A drone's arm folds at its root. Your part joins the arm tube to the hinge, two per aircraft, 20,000 a year.

Datum: centre of the arm's butt; x along the tube, y toward the hinge, z up. That is the front arm; the rear arm wears the same part upside down, so its motor pulls toward -z.

- Tube: 40 mm outside, carbon, to be bonded and secured by M5 screws from above and below at x = 58.
- Hinge: a 10 mm pin at (12, 29) in flanged bushes, 12 mm outside, 12 mm long, flanges 18 x 1 mm. The fork's gap is 54.2 mm. The pin's top leans 3° toward the butt.
- Latch: a 4.76 mm thick link on a 6 mm dowel at (40, -36), parallel to the pin, pushes with 1,000 N.
- Fork and link are centred on the plane through the datum square to the pin: at the pin it lies 0.6 mm above the tube's axis, at the dowel 2.1 mm.
- When open, the butt rests flat on the frame.
- A 12.6 mm cable and a 10 mm hose enter through the butt.

The motor, 668 mm out, may pull upward with 400 N. Nothing may yield. Dust and spray.

Sleeve, hinge eye and latch lug point three ways, so one casting beats any assembly. I die-cast it in A380.

The sleeve is 48 mm outside and holds 72 mm of tube. It is bored 40.3 mm, which leaves 0.15 mm for adhesive. A 4 mm lip stops the tube, and the hole inside it, about 33 mm wide, passes cable and hose.

The eye is 52 mm high; with both flanges it fills 54 of the fork's 54.2 mm. Its faces, bush bore and dowel hole are machined together 3° out of square to the tube, so pin and dowel run parallel. The lug's 5.2 mm slot holds the link between two cheeks.

Lifting the motor puts 400 N × 668 mm = 267 N m on the root. An eye joined to the sleeve only at mid-height would be wrenched off it, so two ribs 45 mm high tie its ends back. I still expect about 150 MPa there against a yield of 160, so this needs a load test.

The part in build123d (millimetres):

```python
"""Left socket."""

import math
from collections import namedtuple
from functools import cache
from build123d import *

End = namedtuple("End", "x z turn cant azimuth cone length roll clip leg knee")
FRONT = End(230, 501, 0, 10, 49, -3, 668, -2, 65, -28, (280, 214, 155))
TUBE_D = 40
GLUE_GAP = 0.15
SOCKET_D, SOCKET_L, SOCKET_LIP, SOCKET_SCREW_X, SOCKET_BOSS = 48, 76, 4, 58, 28
FOLD_PIN = (12, 29)
EYE_D = 24
EYE_H = 52
BUSH_D = 12
EYE_RIBS, EYE_RIB_H = ([(15.5, 23), (20, 26.5), (36, 6), (28.5, 6)], [(3, 24), (7, 22), (7, 6), (3, 6)]), 45  # two ribs tie the eye's ends to the sleeve
LINK_PIVOT = (40, -36)
LATCH_PIN_D = 6
LINK_SLOT = 5.2
LUG_T = 14
ADD, CUT, KEEP, HERE = Mode.ADD, Mode.SUBTRACT, Mode.INTERSECT, Location()
FLIP, SIDES = Rot(180, 0, 0), (1, -1)
ALONG_X, SIDE_VIEW = Location(Plane.YZ), Location(Plane.XZ)


def outline(points, radius=0):
    face = Face(Wire.make_polygon([(x, y, 0) for x, y in points]))
    face = face if face.normal_at().Z > 0 else Face(Wire.make_polygon([(x, y, 0) for x, y in points[::-1]]))
    return face.fillet_2d(radius, face.vertices()) if radius else face


def rect(x0, x1, y0, y1, radius=0):
    return outline([(x0, y0), (x1, y0), (x1, y1), (x0, y1)], radius)


def centred(length, width, radius=0, x=0, y=0):
    return rect(x - length / 2, x + length / 2, y - width / 2, y + width / 2, radius)


def prism(face, z0, z1, draft=0, at=HERE, mode=ADD):
    """Extrudes a face that lies at z0 to z1, narrowing by the draft."""
    rise = Vector(0, 0, abs(z1 - z0))
    solid = Solid.extrude_taper(face, rise, draft) if draft else Solid.extrude(face, rise)
    add(at * Pos(0, 0, z0) * (solid if z1 > z0 else solid.mirror(Plane.XY)), mode=mode)


def posts(spots, d, z0, z1, draft=0, at=HERE, mode=ADD):
    """Round bosses or holes, d across at z0, narrowing by the draft toward z1."""
    high = abs(z1 - z0)
    solid = Solid.make_cone(d / 2, d / 2 - high * math.tan(math.radians(draft)), high) if draft else Solid.make_cylinder(d / 2, high)
    add([at * Pos(x, y, z0) * (HERE if z1 > z0 else FLIP) * solid for x, y in spots], mode=mode)


def post(d, z0, z1, draft=0, at=HERE, mode=ADD):
    posts([(0, 0)], d, z0, z1, draft, at, mode)


def turned(profile, at=HERE, mode=ADD):
    """Revolves a profile of (radius, z) about Z."""
    add(at * Solid.revolve(SIDE_VIEW * outline(profile), 360, Axis.Z), mode=mode)


def socket_lug(cone):
    x, y = LINK_PIVOT
    with BuildPart() as p:
        prism(outline([(x - 16, -18), (x - 6, y - 7), (x + 6, y - 7), (x + 14, -18)], 5), 0, 11, 0.7)
        mirror(about=Plane.XY)
        prism(centred(200, 200), -LUG_T / 2, LUG_T / 2, at=Rot(0, cone, 0), mode=KEEP)
        prism(rect(15, 65, -LINK_SLOT / 2, LINK_SLOT / 2), SOCKET_D / 2 + 2, 90, -1, Rot(0, cone, 0) * SIDE_VIEW, CUT)  # the link lies between the cheeks
    return p.part


@cache
def socket_casting(cone):
    outer = SOCKET_D / 2
    with BuildPart() as p:
        posts([FOLD_PIN], EYE_D, 0, EYE_H / 2 + 1.6, 1.2)
        posts([(SOCKET_SCREW_X, 0)], 13, 18, SOCKET_BOSS, 3)
        prism(outline([(FOLD_PIN[0], 18), (FOLD_PIN[0], 33), (66, 23), (66, 18)]), 0, 2.5, 3)
        for rim in EYE_RIBS:
            prism(outline(rim), 0, EYE_RIB_H / 2, 1.5)
        prism(centred(5, 4, x=FOLD_PIN[0], y=FOLD_PIN[1] + EYE_D / 2 - 1.9), 0, 3, 0.6)  # land for the gate
        posts([FOLD_PIN], 8.8, EYE_H / 2 + 1.6, 0, 1.5, mode=CUT)
        mirror(about=Plane.XY)
        turned([(0, 0), (outer, 0), (outer, SOCKET_L - 7), (outer + 1.5, SOCKET_L - 5), (outer + 1.5, SOCKET_L - 0.3), (TUBE_D / 2, SOCKET_L), (0, SOCKET_L)], ALONG_X)
        add(socket_lug(cone))
        turned([(0, 0), (18, 0), (16.5, 1.5), (16.7, SOCKET_LIP), (TUBE_D / 2 - 1.3, SOCKET_LIP), (TUBE_D / 2 - 0.1, SOCKET_L - 1), (TUBE_D / 2 + 1, SOCKET_L), (0, SOCKET_L)], ALONG_X, CUT)
    return p.part


cone = FRONT.cone

square = Rot(0, cone, 0)
with BuildPart() as p:
    add(socket_casting(cone))
    post(TUBE_D + 2 * GLUE_GAP, SOCKET_LIP, SOCKET_L, at=ALONG_X, mode=CUT)
    for side in SIDES:
        posts([FOLD_PIN], EYE_D + 4, side * EYE_H / 2, side * EYE_H, at=square, mode=CUT)
    posts([FOLD_PIN], BUSH_D, -EYE_H, EYE_H, at=square, mode=CUT)
    posts([LINK_PIVOT], LATCH_PIN_D - 0.02, -LUG_T, LUG_T, at=square, mode=CUT)
    posts([(SOCKET_SCREW_X, 0)], 5, -SOCKET_BOSS, SOCKET_BOSS, mode=CUT)

result = p.part
```
